This part carries a robot servo motor on its arm and holds the front bearing. Datum: mounting face, z toward the motor.

- Arm: bore 70 H7, 20 deep; four M6 screws on a 100 circle at 45°, put in from the motor's side.
- Shaft seal 35 × 7, pressed in from the front; gear oil ahead of it.
- Bearing 47 × 14, z −5.5 to 8.5, fitted from behind. A 64 mm retainer clamps it with three M3 screws on a 54 circle at 90°, 210° and 330°.
- Stator frame from z 17: 80 square, each corner notched to walls 28 from the axis, which lets the M6 screws past; bore 75, opening by about 0.05 once the stator is shrunk in. Four M4 bolts at (±24, ±36) reach 8 past the joint; a 4 × 12 dowel sits half in at (35, 23). The joint must be tight.
- The stator's end insulator, 69.2 across, reaches forward to z 10.5.

The bearing brings 2,350 N across and 690 N along, either way. 6,000 a year.

At 6,000 a year a die casting in A380 pays, with the fits turned afterwards. The flange is 90 square and 8 thick. Its face is cored 5 deep between the screw bosses, and three pockets surround the bearing's hub, so that no thick lump of metal is left to shrink. The ribs between those pockets carry the retainer's threads.

The pilot is 70 only on a short land. Ahead of it a taper to 68 finds the arm's bore, and behind it a groove 2.7 wide takes an O-ring against the oil. The bearing's seat opens to the rear and ends at z 8.3, so the ring stands 0.2 proud and the retainer clamps it.

The rear spigot is 75.05, which fits the frame's bore after the stator is shrunk in, and has its own O-ring groove. The M4 threads run through into the cored face, outside both seals.

The part in FreeCAD (millimetres):

```python
"""Front housing. Flange, pilot and front bearing seat in one casting. Pilot and machined faces are masked and stay bare."""

import math

import FreeCAD as App
import Part
from FreeCAD import Vector

BODY = 80  # across the flats
NOTCH = 28  # from the axis to the walls of the corner notches, which clear the mounting screws
NOTCH_R = 6
EDGE_R = 4
TIE_X, TIE_Y = 24, 36  # the four tie bolts
FRAME_AT = 17
DRAFT = 1  # degrees, on the outside of castings and on mouldings
CORE_DRAFT = 2  # in cored pockets
STOCK = 0.6  # on cast faces that are machined
CAST_R = 0.8
CORNER_CORE, CORNER_CORE_X, CORNER_CORE_Y = 5.6, 35, 23  # in the corners that have no tie bolt: three cored holes and the dowel
LEAD_IN = 0.4  # chamfer of bores and spigots
NIP = 0.2  # a clamped ring stands so far proud of its seat's face
SPIGOT_LENGTH = 4.8
SPIGOT_OVER = 0.05  # over the empty frame's bores, which open to a push fit as the stator is shrunk in
JOINT_GROOVE_FROM, JOINT_GROOVE_WIDTH, JOINT_GROOVE_DEPTH = 0.5, 1.4, 0.75
DOWEL = 4
DOWEL_LENGTH = 12
DOWEL_DEPTH, DOWEL_DRILL, DOWEL_DRILLED = DOWEL_LENGTH / 2, DOWEL - 0.2, DOWEL_LENGTH / 2 + 1
M6_CLEAR = 6.6
TAP_DRILL = {3: 2.5, 4: 3.3}
TAP_RUNOUT = 1.5  # drilled beyond a blind thread
DRILL_POINT = 140
FLANGE, FLANGE_THICK, FLANGE_CORNER = 90, 8, 8
FLANGE_FILLET = 1.5
MOUNT_CIRCLE = 100
FACE_POCKET_DEPTH, FACE_LAND, FACE_RIM, FACE_RIB, MOUNT_BOSS = 5, 76, 2.5, 4, 12  # the mounting face is cored out round its bosses
FRONT_CORE_DEPTH, TIE_CORE, TIE_CORE_DEPTH = 10, 2.9, 8.5
SIDE_CORE, SIDE_CORE_X, SIDE_CORE_Y = 3.4, 17.5, 36.4  # two more at each flat
NOSE_CORE, NOSE_CORE_CIRCLE, NOSE_CORE_DEPTH = 4, 54.5, 6  # in the ribs, ahead of the retainer's screws
PILOT, PILOT_LENGTH, PILOT_LAND = 70, 17, 6
NOSE, NOSE_R = 68, 2.5  # the pilot's tapered end
PILOT_GROOVE = 67
PILOT_GROOVE_WIDTH = 2.7
SEAL_OD = 35
SEAL_SEAT = 7.2
FRONT_BEARING = (20, 47, 14)  # 6204: bore, outside, width
FRONT_BEARING_AT = -5.5
FRONT_BEARING_END = FRONT_BEARING_AT + FRONT_BEARING[2]
FRONT_SHOULDER = 32  # bore between seal and bearing
FRONT_BORE = 75  # the frame's bore at the front spigot
FRONT_ROOM = 70.4  # for the end turns
NOSE_POCKET_ID, NOSE_POCKET_OD, NOSE_POCKET_DEPTH, NOSE_WALL = 41, 61, 6, 4  # the pilot's end is cored out round the seal's seat
POCKET_ID, POCKET_OD, POCKET_RIB = 53, 63, 6  # three cored pockets round the bearing hub
RETAINER_CIRCLE = 54
RETAINER_SEAT, RETAINER_THREAD = 65, 6.5
RETAINER_FACE = FRONT_BEARING_END - NIP
RETAINER_ANGLES = (90, 210, 330)
DOWEL_CORE = 3.3
TIE_PLACES = [(sx * TIE_X, sy * TIE_Y) for sx in (1, -1) for sy in (1, -1)]
DOWEL_PLACE, *CORNER_PLACES = [(sx * CORNER_CORE_X, sy * CORNER_CORE_Y) for sx in (1, -1) for sy in (1, -1)]
MOUNT_ANGLES = (45, 135, 225, 315)


def tan(degrees):
    return math.tan(math.radians(degrees))


def polar(radius, degrees):
    return radius * math.cos(math.radians(degrees)), radius * math.sin(math.radians(degrees))


def on_circle(diameter, angles):
    return [polar(diameter / 2, a) for a in angles]


def turned(points, degrees):
    """Corners (x, y[, radius]) turned about the origin."""
    c, s = polar(1, degrees)
    return [(x * c - y * s, x * s + y * c, *rest) for x, y, *rest in points]


def outline(corners, z=0):
    """A closed wire through corners (x, y[, radius])."""
    points = [Vector(c[0], c[1], z) for c in corners]
    paths = []
    for i, corner in enumerate(corners):
        p = points[i]
        if len(corner) == 2:
            paths.append([p])
            continue
        radius = corner[2]
        back = (points[i - 1] - p).normalize()
        on = (points[(i + 1) % len(points)] - p).normalize()
        half = back.getAngle(on) / 2
        middle = (back + on).normalize()
        reach = radius / math.tan(half)
        paths.append([p + back * reach, p + middle * (radius / math.sin(half) - radius), p + on * reach])
    edges = []
    for path, following in zip(paths, paths[1:] + paths[:1]):
        if len(path) == 3:
            edges.append(Part.Arc(*path).toShape())
        edges.append(Part.LineSegment(path[-1], following[0]).toShape())
    return Part.Wire(edges)


def revolved(points):
    """The solid inside a round outline (diameter, z[, radius])."""
    wire = outline([(d / 2, *rest) for d, *rest in points])
    section = Part.Face(wire.rotated(Vector(0, 0, 0), Vector(1, 0, 0), 90))
    return section.revolve(Vector(0, 0, 0), Vector(0, 0, 1), 360)


def tapped_hole(size, depth):
    """A blind thread that runs down from z = 0, with its tap drill's end."""
    drill, drilled = TAP_DRILL[size], depth + TAP_RUNOUT
    return revolved([(0, 0), (size, 0), (size, -depth), (drill, -depth), (drill, -drilled), (0, -drilled - drill / 2 / tan(DRILL_POINT / 2))])


def drilled_hole(d, depth):
    """A blind hole that runs down from z = 0, with the drill's point."""
    return revolved([(0, 0), (d, 0), (d, -depth), (0, -depth - d / 2 / tan(DRILL_POINT / 2))])


def dowel_seat():
    """Drilled and reamed, down from z = 0; the dowel stops where the reamer did."""
    reamed = Part.makeCylinder(DOWEL / 2, DOWEL_DEPTH, Vector(0, 0, -DOWEL_DEPTH))
    return drilled_hole(DOWEL_DRILL, DOWEL_DRILLED).fuse(reamed).removeSplitter()


def cored_hole(d, depth):
    """What a core pin leaves in a casting, down from z = 0."""
    return revolved([(0, CAST_R), (d + 2 * CAST_R * tan(CORE_DRAFT), CAST_R), (d - 2 * depth * tan(CORE_DRAFT), -depth, CAST_R), (0, -depth)])


def body_corners(inset=0):
    """The body's section: a square with a round-cornered notch at each corner."""
    flat, notch = BODY / 2 - inset, NOTCH - inset
    quarter = [(flat, notch, EDGE_R - inset), (notch, notch, NOTCH_R + inset), (notch, flat, EDGE_R - inset)]
    return [c for angle in range(0, 360, 90) for c in turned(quarter, angle)]


def flange_corners(inset=0):
    """The flange's section: a square with chamfered corners."""
    flat, near = FLANGE / 2 - inset, FLANGE / 2 - FLANGE_CORNER - inset * tan(22.5)
    return [c for angle in range(0, 360, 90) for c in turned([(flat, near), (near, flat)], angle)]


def spigot(bore, face, way):
    """A spigot's outline from its face to its end."""
    d, end = bore + SPIGOT_OVER, face + way * SPIGOT_LENGTH
    return [(d, face), (d, end - way * LEAD_IN), (d - 2 * LEAD_IN, end)]


NOSE_FLOOR = NOSE_POCKET_DEPTH - PILOT_LENGTH
PILOT_OUTLINE = [(NOSE, -PILOT_LENGTH, NOSE_R), (PILOT, -PILOT_LAND), (PILOT, -PILOT_GROOVE_WIDTH), (PILOT_GROOVE, -PILOT_GROOVE_WIDTH), (PILOT_GROOVE, 0)]
SEAL_BORE = [(SEAL_OD + 2 * LEAD_IN, -PILOT_LENGTH), (SEAL_OD, 2 * LEAD_IN - PILOT_LENGTH), (SEAL_OD, SEAL_SEAT - PILOT_LENGTH), (FRONT_SHOULDER, SEAL_SEAT - PILOT_LENGTH)]
FRONT_BEARING_BORE = [(FRONT_SHOULDER, FRONT_BEARING_AT), (FRONT_BEARING[1], FRONT_BEARING_AT), (FRONT_BEARING[1], RETAINER_FACE - LEAD_IN),
                      (FRONT_BEARING[1] + 2 * LEAD_IN, RETAINER_FACE), (RETAINER_SEAT, RETAINER_FACE)]
FRONT_SPIGOT = spigot(FRONT_BORE, FRAME_AT, 1)
JOINT_GROOVE = (FRONT_BORE - 2 * JOINT_GROOVE_DEPTH, FRAME_AT + JOINT_GROOVE_FROM, FRAME_AT + JOINT_GROOVE_FROM + JOINT_GROOVE_WIDTH)  # floor, from, to


def mirrored(arcs):
    """Arcs (x, y, radius, from, to) mirrored about the x axis, in running order."""
    return [(x, -y, r, -b, -a) for x, y, r, a, b in reversed(arcs)]


def arc_outline(arcs, z, inset):
    """A closed wire of arcs (x, y, radius, from, to) and the lines between them; clockwise arcs bulge inwards."""
    paths = []
    for x, y, radius, a, b in arcs:
        r = radius - inset if b > a else radius + inset
        paths.append([Vector(x, y, z) + Vector(*polar(r, t), 0) for t in (a, (a + b) / 2, b)])
    edges = []
    for path, following in zip(paths, paths[1:] + paths[:1]):
        edges.append(Part.Arc(*path).toShape())
        if path[-1].distanceToPoint(following[0]) > 1e-6:
            edges.append(Part.LineSegment(path[-1], following[0]).toShape())
    return Part.Wire(edges)


def cored_pocket(arcs, mouth, floor, draft):
    """A drafted pocket with a rounded floor."""
    inset = abs(mouth - floor) * tan(draft)
    pocket = Part.makeLoft([arc_outline(arcs, mouth, 0), arc_outline(arcs, floor, inset)], True, True)
    return pocket.makeFillet(CAST_R, [e for e in pocket.Edges if abs(e.CenterOfMass.z - floor) < 1e-3])


def hub_pockets(top):
    """Three pockets round the bearing's hub; the ribs between them take the retainer's screws."""
    r, inner, outer = 2, POCKET_ID / 2, POCKET_OD / 2
    side = POCKET_RIB / 2 + r
    inner_to = 60 - math.degrees(math.asin(side / (inner + r)))
    outer_to = 60 - math.degrees(math.asin(side / (outer - r)))
    half = [(*polar(outer - r, outer_to), r, outer_to, 150), (*polar(inner + r, inner_to), r, 150, inner_to + 180)]
    arcs = [*half, (0, 0, inner, inner_to, -inner_to), *mirrored(half), (0, 0, outer, -outer_to, outer_to)]
    pocket = cored_pocket(arcs, top, NOSE_FLOOR + NOSE_WALL, CORE_DRAFT)
    return [pocket.rotated(Vector(0, 0, 0), Vector(0, 0, 1), angle + 60) for angle in RETAINER_ANGLES]


def face_pockets():
    """Four pockets in the mounting face, between the land round the pilot and the rim."""
    r, wall, land, boss = 1.5, FLANGE / 2 - FACE_RIM, FACE_LAND / 2, MOUNT_BOSS / 2
    side = FACE_RIB / 2 + r
    boss_x, boss_y = polar(MOUNT_CIRCLE / 2, MOUNT_ANGLES[0])
    lean = math.degrees(math.asin(side / (boss + r)))
    dx, dy = polar(boss + r, 225 + lean)
    land_to = 45 - math.degrees(math.asin(side / (land + r)))
    half = [
        (wall - r, wall - r - (boss + r) * math.sqrt(2), r, 0, 135),  # rim to boss
        (boss_x, boss_y, boss, 315, 225 + lean),
        (boss_x + dx, boss_y + dy, r, 45 + lean, 135),  # boss to rib
        (*polar(land + r, land_to), r, 135, land_to + 180),  # rib to land
    ]
    arcs = [*half, (0, 0, land, land_to, -land_to), *mirrored(half)]
    pocket = cored_pocket(arcs, -STOCK, FACE_POCKET_DEPTH, 2 * CORE_DRAFT)
    return [pocket.rotated(Vector(0, 0, 0), Vector(0, 0, 1), angle) for angle in range(0, 360, 90)]


def front_casting():
    """The front housing as it leaves the die, which parts at the flange's face."""
    nose, floor, joint, end = -PILOT_LENGTH - STOCK, RETAINER_FACE + STOCK, FRAME_AT + STOCK, FRAME_AT + SPIGOT_LENGTH + STOCK
    web = SEAL_SEAT - PILOT_LENGTH - STOCK

    def cored(d, depth):
        return d - 2 * STOCK - 2 * depth * tan(CORE_DRAFT)

    flange = Part.makeLoft([outline(flange_corners(), -STOCK),
                            outline(flange_corners((FLANGE_THICK + STOCK) * tan(1.5 * DRAFT)), FLANGE_THICK)], True, True)
    neck = Part.makeLoft([outline(body_corners(-(FRAME_AT - FLANGE_THICK) * tan(DRAFT)), FLANGE_THICK),
                          outline(body_corners(STOCK * tan(DRAFT)), joint)], True, True)
    casting = flange.fuse(neck).removeSplitter()
    foot = [e for e in casting.Edges
            if all(abs(v.Z - FLANGE_THICK) < 1e-3 and max(abs(v.X), abs(v.Y)) < BODY / 2 + 1 for v in e.Vertexes)]
    casting = casting.makeFillet(FLANGE_FILLET, foot)
    casting = casting.fuse(revolved([(0, nose), (NOSE + 2 * STOCK, nose, NOSE_R), (PILOT + 2 * STOCK, -PILOT_LAND), (PILOT + 3 * STOCK, -STOCK, CAST_R),
                                     (FACE_LAND, -STOCK), (0, 0)])).removeSplitter()
    casting = casting.fuse(revolved([(0, FRAME_AT), (BODY - 1, joint), (FRONT_BORE + 2.5 * STOCK, joint, CAST_R), (FRONT_BORE + 2 * STOCK, end),
                                     (0, end)])).removeSplitter()
    # cored right through: seal seat, bearing seat and the room for the end turns
    casting = casting.cut(revolved([(0, nose), (cored(SEAL_OD, 0), nose), (cored(SEAL_OD, SEAL_SEAT), web, CAST_R), (cored(FRONT_SHOULDER, 4), web),
                                    (cored(FRONT_SHOULDER, 0), FRONT_BEARING_AT + STOCK), (cored(FRONT_BEARING[1], 10), FRONT_BEARING_AT + STOCK, CAST_R),
                                    (cored(FRONT_BEARING[1], -4), floor), (FRONT_ROOM - 2 * (end - floor) * tan(CORE_DRAFT), floor, 1.5),
                                    (FRONT_ROOM, end), (0, end)]))
    casting = casting.cut(hub_pockets(floor) + face_pockets())
    holes = [cored_hole(CORNER_CORE, FRONT_CORE_DEPTH).translated(Vector(x, y, joint)) for x, y in CORNER_PLACES]
    holes += [cored_hole(TIE_CORE, TIE_CORE_DEPTH).translated(Vector(x, y, joint)) for x, y in TIE_PLACES]
    holes.append(cored_hole(DOWEL_CORE, FRONT_CORE_DEPTH).translated(Vector(*DOWEL_PLACE, joint)))
    holes += [cored_hole(SIDE_CORE, FRONT_CORE_DEPTH).translated(Vector(x, y, joint))
              for angle in range(0, 360, 90) for x, y in turned([(-SIDE_CORE_X, SIDE_CORE_Y), (SIDE_CORE_X, SIDE_CORE_Y)], angle)]
    casting = casting.cut(holes)
    lean = 2 * (NOSE_FLOOR - nose) * tan(CORE_DRAFT)
    casting = casting.cut(revolved([(NOSE_POCKET_ID, nose), (NOSE_POCKET_ID + lean, NOSE_FLOOR, CAST_R), (NOSE_POCKET_OD - lean, NOSE_FLOOR, CAST_R),
                                    (NOSE_POCKET_OD, nose)]))
    nose_core = cored_hole(NOSE_CORE, NOSE_CORE_DEPTH).rotated(Vector(0, 0, 0), Vector(1, 0, 0), 180)
    casting = casting.cut([nose_core.translated(Vector(x, y, NOSE_FLOOR)) for x, y in on_circle(NOSE_CORE_CIRCLE, RETAINER_ANGLES)])
    return casting.removeSplitter()


clear, end = 2 * FLANGE, FRAME_AT + SPIGOT_LENGTH
housing = front_casting()
housing = housing.cut(revolved([(0, -2 * PILOT_LENGTH), (clear, -2 * PILOT_LENGTH), (clear, 0), *PILOT_OUTLINE[::-1], *SEAL_BORE, *FRONT_BEARING_BORE,
                                (RETAINER_SEAT, end), *FRONT_SPIGOT[::-1], (clear, FRAME_AT), (clear, 2 * end), (0, 2 * end)]))
groove_floor, groove_from, groove_to = JOINT_GROOVE
housing = housing.cut(revolved([(BODY, groove_from), (BODY, groove_to), (groove_floor, groove_to), (groove_floor, groove_from)]))
housing = housing.cut(dowel_seat().translated(Vector(*DOWEL_PLACE, FRAME_AT)))
housing = housing.cut([Part.makeCylinder(M6_CLEAR / 2, FRAME_AT, Vector(x, y, 0)) for x, y in on_circle(MOUNT_CIRCLE, MOUNT_ANGLES)])
# tapped through into the face's pockets, outside the seals
housing = housing.cut([Part.makeCylinder(4 / 2, FRAME_AT, Vector(x, y, 0)) for x, y in TIE_PLACES])
housing = housing.cut([tapped_hole(3, RETAINER_THREAD).translated(Vector(x, y, RETAINER_FACE)) for x, y in on_circle(RETAINER_CIRCLE, RETAINER_ANGLES)])

result = housing.removeSplitter()
Part.show(result)
```
